The side handle of a handheld extruder is hard glass-filled nylon, and operators push on it with up to 200 N while they fill a tyre. It needs a comfortable sleeve that neither slides along nor turns, even with rubber dust on the hands.

Distances run from the handle's inner face. The handle is 27 mm across and has a bed for the sleeve from 22 to 119. The bed is 24 mm across at both ends, where it meets a square step, and swells evenly to 28.5 mm halfway. Further along lie a 70 mm guard on one side and a 36 mm rim on the other.

The shops are dry and between 5 and 35 C. Please plan for 1,000 sleeves a year, one per tool.

A sleeve stretched on over the rim could creep and turn, so this one is injection-moulded straight onto the handle. I use a TPE of a grade that bonds to nylon. The bond stops it turning, and the steps at both ends stop it sliding.

- **Ends.** The sleeve is 1.5 mm thick there and finishes flush with the 27 mm handle, so no thin edge can be rubbed up.
- **Middle.** It swells to 34 mm across, which fills the palm. The TPE is 2.75 mm thick there, softest where the hand presses most; the nylon's own swelling makes up the rest.
- **Dimples.** Nine rings of six, 9 mm apart, give the fingers some hold. Each is only 0.4 mm deep, so the soft skin can spring off the mould, and dust wipes out easily.

CAD program (build123d, mm):

```python
"""Handle sleeve."""

from build123d import *

SLEEVE_FROM = 22
SLEEVE_TO = 119
HANDLE_D = 27
SLEEVE_D = 34
CUT = Mode.SUBTRACT


def swell(d_end, d_middle):
    """A barrel shape over the sleeve's length."""
    with BuildPart() as body:
        with BuildSketch(Plane.XZ):
            with BuildLine():
                ThreePointArc((d_end / 2, SLEEVE_FROM), (d_middle / 2, (SLEEVE_FROM + SLEEVE_TO) / 2), (d_end / 2, SLEEVE_TO))
                Polyline((d_end / 2, SLEEVE_TO), (0, SLEEVE_TO), (0, SLEEVE_FROM), (d_end / 2, SLEEVE_FROM))
            make_face()
        revolve()
    return body.part


with BuildPart() as sleeve:
    add(swell(HANDLE_D, SLEEVE_D))
    add(swell(HANDLE_D - 3, SLEEVE_D - 5.5), mode=CUT)
    for k in range(-4, 5):  # dimples for the hand
        with Locations((0, 0, (SLEEVE_FROM + SLEEVE_TO) / 2 + 9 * k)), PolarLocations(SLEEVE_D / 2 + 1.6 - (SLEEVE_D - HANDLE_D) / 2 * (18 * k / (SLEEVE_TO - SLEEVE_FROM)) ** 2, 6, 30):
            Sphere(2, mode=CUT)

result = sleeve.part
```
